Driven by a lead screw, this part presses a needle through tube caps with 120 N. From the screw's axis and the middle height of its rail carriage, the carriage's face lies 12 mm behind with M3 threads on a 20 mm square, the needle's axis is 62 mm left and 1 mm behind, and the needle's hub has a 12 mm neck, 8 mm long and with a groove 11 mm across at half its length, that enters from below at 6 mm under the middle, with a head 24 mm across beneath; the nut, 10 mm in body with M3 holes 16 mm apart fore and aft, sits 15 mm above the middle, and a sensor vane is screwed to a face 24 mm left of the axis, by two M3 screws 9 mm above the middle, 5 mm in front of the axis and 5 mm behind it. In the lowest position a sampling probe passes 6 mm above the middle everywhere further left than 25 mm, and the part dips through an opening from 77 mm left to 18 mm right that ends 15 mm in front; 400 a year.

The needle hangs 62 mm beside the screw, so the part is a bracket that takes 120 x 0.062 = 7.4 N m into the carriage. It is milled from one 6061-T6 block, which keeps needle, nut and carriage face true to each other.

The body round the nut is 30 mm high and 39 mm wide. To the left the top steps down to 2 mm above the middle, 4 mm under the passing probe. The underside is cut away as well, out to 24 mm from the needle, for the hub's head. That leaves an arm 8 mm thick, as long as the hub's neck. At its root it sees 120 x 24 / 245 = 12 MPa.

The whole part is 87 mm wide and ends 11 mm in front of the screw, so it clears the opening. The carriage screws sit in 6.5 mm counterbores, to keep the front flush. An M3 set screw from the left holds the hub, so a needle is changed with one key.

CAD program (build123d, mm):

```python
"""Piercer slider. Its arm is thin, so that the probe passes over it when it is down.
Drawn in the machine's coordinates: x points right, y to the rear and z up. The screw's axis at the carriage's middle height lies at (402, -26, 309)."""

from dataclasses import dataclass
from build123d import *

RIGHT, LEFT, REAR, FRONT, UP, DOWN = (1, 0, 0), (-1, 0, 0), (0, 1, 0), (0, -1, 0), (0, 0, 1), (0, 0, -1)
CUT = Mode.SUBTRACT
ON_BASE = (Align.CENTER, Align.CENTER, Align.MIN)
CLEARANCE = {2: 2.4, 2.9: 3.4, 3: 3.4, 4: 4.5, 5: 5.5, 6: 6.6}  # hole for each screw size
LEAD_IN = 0.5  # chamfer at the mouth of a seat


def at(x=0, y=0, z=0, up=UP, along=None):
    """A place whose z axis points along up, and whose x axis points along along."""
    return Plane((x, y, z), x_dir=along or (REAR if abs(up[0]) > 0.9 else RIGHT), z_dir=up).location


def grid(xs, ys, zs=(0,)):
    return [(x, y, z) for x in xs for y in ys for z in zs]


def row(first, pitch, count):
    return [first + pitch * k for k in range(count)]


def centred(pitch, count=2, middle=0):
    return row(middle - pitch * (count - 1) / 2, pitch, count)


def across(axis, level):
    """The sketch plane across an axis: it shows (y, z) for x, (x, z) for y and (x, y) for z."""
    return {"x": Plane.YZ.offset(level), "y": Plane.XZ.offset(-level), "z": Plane.XY.offset(level)}[axis]


ALONG = {"x": RIGHT, "y": REAR, "z": UP}


def block(x0, x1, y0, y1, z0, z1, mode=Mode.ADD):
    with Locations(((x0 + x1) / 2, (y0 + y1) / 2, (z0 + z1) / 2)):
        Box(abs(x1 - x0), abs(y1 - y0), abs(z1 - z0), mode=mode)


def rounds(places, d, z0, z1, mode=Mode.ADD):
    """A cylinder from z0 to z1 along the z axis of each place."""
    with Locations(*[(p if isinstance(p, Location) else at(*p)) * Pos(0, 0, min(z0, z1)) for p in places]):
        Cylinder(d / 2, abs(z1 - z0), align=ON_BASE, mode=mode)


def bores(places, d, z0, z1):
    rounds(places, d, z0, z1, CUT)


def lead_ins(places, d):
    """Each place lies in the mouth of a bore, and points out of it."""
    with Locations(*[p * Pos(0, 0, -LEAD_IN) for p in places]):
        Cone(d / 2, d / 2 + LEAD_IN, LEAD_IN, align=ON_BASE, mode=CUT)


def outline(points, plane=Plane.XY):
    """A sketch through corners (u, v) or (u, v, radius)."""
    with BuildSketch(plane) as sketch:
        Polygon(*[p[:2] for p in points], align=None)
        for p in points:
            if len(p) > 2 and p[2]:
                fillet(sketch.vertices().sort_by_distance((p[0], p[1], 0))[0], p[2])
    return sketch.sketch


def corners(u0, u1, v0, v1, radius=0):
    return [(u0, v0, radius), (u1, v0, radius), (u1, v1, radius), (u0, v1, radius)]


def prism(axis, start, end, points, mode=Mode.ADD):
    extrude(outline(points, across(axis, start)), end - start, dir=ALONG[axis], mode=mode)


@dataclass
class Screws:
    """A pattern of like screws. Each place lies under a head, and its z axis points to the driver."""
    head: str
    d: float
    length: float
    places: list

    @property
    def name(self):
        return f"{self.head} screw {'' if self.head == 'Tapping' else 'M'}{self.d}x{self.length}"

    def seen_from(self, frame):
        return Screws(self.head, self.d, self.length, [frame * p for p in self.places])


def screws(d, length, up, points, head="Button"):
    return Screws(head, d, length, [at(*p, up=up) for p in points])


def clearance(*patterns):
    for pattern in patterns:
        bores(pattern.places, CLEARANCE[pattern.d], -pattern.length, 0)


def tapped(*patterns, beyond=2.5):
    for pattern in patterns:
        bores(pattern.places, pattern.d, -pattern.length - beyond, 0)


@dataclass(frozen=True)
class Guide:
    """A miniature profile rail along x, seated on z = 0, and its carriage."""
    size: int
    rail_high: float
    sink: float
    pitch: float
    high: float
    wide: float
    long: float
    bolt_x: float
    bolt_y: float
    belt_run: float  # from the rail to the near run of its belt
    grams_a_mm: float
    grams: float

    def bolts(self, x=0, z=0):
        return grid(centred(self.bolt_x, 2, x), centred(self.bolt_y), [self.high + z])

    def holes(self, length):
        return centred(self.pitch, int((length - 10) // self.pitch) + 1)


MGN12_LONG = Guide(12, 8, 4.5, 25, 13, 27, 45.4, 20, 20, 18, 0.65, 54)
LANE_Y = -25
SAMPLING_X = 340
SPINDLE_X = 402
SPINDLE_Y = -26
NOSE_X = SAMPLING_X - 10
UPRIGHT_Y = -1
SLIDER_Z, SLIDER_HALF, SLIDER_Y, SLIDER_STEP = 309, 15, (-37, UPRIGHT_Y - MGN12_LONG.high), 378
NEEDLE_ARM = 8
HUB_D = 12
HUB_GROOVE = 11
HUB_PLACE = at(SAMPLING_X, LANE_Y, SLIDER_Z - 6)
PIERCER_RAIL = at(SPINDLE_X, UPRIGHT_Y, SLIDER_Z, FRONT, UP)
VANE_T = 1
VANE_SCREWS = screws(3, 6, LEFT, grid([SLIDER_STEP - VANE_T], centred(10, 2, SPINDLE_Y), [SLIDER_Z + 9]))
SLIDER_SCREWS = screws(3, 16, UP, MGN12_LONG.bolts(0, 13), "Cap").seen_from(PIERCER_RAIL)
NUT_HOLES = grid([0], centred(16))
PIERCER_NUT = at(SPINDLE_X, SPINDLE_Y, SLIDER_Z + SLIDER_HALF)
PIERCER_NUT_SCREWS = screws(3, 8, UP, [(x, y, 3) for x, y, _ in NUT_HOLES]).seen_from(PIERCER_NUT)
NEEDLE_SET_SCREW = HUB_PLACE * at(-HUB_GROOVE / 2 - 4, 0, NEEDLE_ARM / 2, LEFT)

low, high, arm = SLIDER_Z - SLIDER_HALF, SLIDER_Z + SLIDER_HALF, HUB_PLACE.position.Z
with BuildPart() as slider:
    prism("z", low, high, corners(NOSE_X, SPINDLE_X + 15, *SLIDER_Y, 2))
    block(NOSE_X, SLIDER_STEP, *SLIDER_Y, arm + NEEDLE_ARM, high, CUT)
    block(NOSE_X, SAMPLING_X + 24, *SLIDER_Y, low, arm, CUT)
    bores([PIERCER_NUT], 10.2, -2 * SLIDER_HALF, 0)
    lead_ins([PIERCER_NUT], 10.2)
    tapped(PIERCER_NUT_SCREWS, VANE_SCREWS)
    clearance(SLIDER_SCREWS)
    bores(SLIDER_SCREWS.places, 6.5, 0, 12)
    bores([HUB_PLACE], HUB_D, 0, NEEDLE_ARM)
    lead_ins([HUB_PLACE * at(up=DOWN)], HUB_D)
    bores([NEEDLE_SET_SCREW], 3, -4.5, 1)

result = slider.part
```
